A spraying drone's arm needs its straight middle piece, between the folding joint and the motor mount. Distances are from the rotor's axis.

The joint's socket has a bore of 40.1 mm from 292 to 333 mm, where it ends in a shoulder with a 37 mm hole, and M3 cross screws at 307 mm. The motor mount clamps a bore of 40 mm from 102 mm to a stop at 54 mm, with M3 cross screws at 66 mm. All cross screws are horizontal. Two power leads of 4.5 mm and a 3 mm signal lead run inside. An 8 mm spray hose comes along the underside and has to get inside at about 140 mm, with a rubber edging.

The rotor lifts with up to 190 N. Keep it light, but cost counts for more than the last 100 g. Pesticide and daily washing. 1,600 a year.

The neighbours set the length at 279 mm; wall and material are mine. The worst moment is where the tube leaves the socket: 190 N × 0.292 m = 55 N m. A 40 × 1.5 mm tube in 6061-T6 carries that at 34 MPa, far below its yield. Carbon would save about 58 g, which the brief doesn't want to pay for.

Drawn tube isn't round enough to bond and clamp as it comes, so both ends are turned to 39.9 mm, over 42 and 49 mm. The 3.2 mm cross holes lie on the sides, near the neutral axis for lift.

The hose enters through a slot 34 × 12 mm in the underside, long enough for it to slant in. At the slot's inner end the moment is down to 30 N m, so even the slotted section sees only about 24 MPa, and the slot's round ends avoid sharp corners. The tube is anodised against the spray.

The part in CadQuery (millimetres):

```python
"""Arm tube. z = 0 is its end in the joint's socket, 333 mm from the rotor's axis; z runs toward the rotor, and y is up.
The names that end in _AT count from the craft's centre."""

import cadquery as cq

ROTOR_AT = 700
LEAD_IN = 0.5
TUBE_D, TUBE_WALL, SPIGOT_D = 40, 1.5, 39.9  # both ends are turned to SPIGOT_D
SPLIT_AT = 350
OUTER_L = 58
OUTER_STOP = 17
OUTER_SCREW = 43
CROSS_HOLE = 3.2
HOSE_SLOT_AT = 560
HOSE_SLOT = (34, 12)
CLAMP_MOUTH = -102
CLAMP_STOP = -54
CLAMP_DOWEL = -66
TUBE_AT = SPLIT_AT + OUTER_STOP
TUBE_L = ROTOR_AT + CLAMP_STOP - TUBE_AT

TUBE_HOLES = (OUTER_SCREW - OUTER_STOP, ROTOR_AT + CLAMP_DOWEL - TUBE_AT)
TUBE_SEATS = (OUTER_L - OUTER_STOP + 1, CLAMP_STOP - CLAMP_MOUTH + 1)


def tube_end(seat):
    """(radius, distance from the end) of a turned seat."""
    return [(SPIGOT_D / 2 - LEAD_IN, 0), (SPIGOT_D / 2, LEAD_IN), (SPIGOT_D / 2, seat), (TUBE_D / 2, seat + 1)]


bore = TUBE_D / 2 - TUBE_WALL
outside = [*tube_end(TUBE_SEATS[0]), *((r, TUBE_L - z) for r, z in reversed(tube_end(TUBE_SEATS[1])))]

tube = (
    cq.Workplane("XZ")
    .polyline([*outside, (bore, TUBE_L), (bore, 0)])
    .close()
    .revolve(360, (0, 0, 0), (0, 1, 0))
)

cross_holes = (
    cq.Workplane("YZ")
    .pushPoints([(0, z) for z in TUBE_HOLES])
    .circle(CROSS_HOLE / 2)
    .extrude(TUBE_D, both=True)
)

hose_slot = (
    cq.Workplane("XZ")
    .center(0, HOSE_SLOT_AT - TUBE_AT)
    .slot2D(*HOSE_SLOT, angle=90)
    .extrude(TUBE_D)
)

result = tube.cut(cross_holes).cut(hose_slot)
```
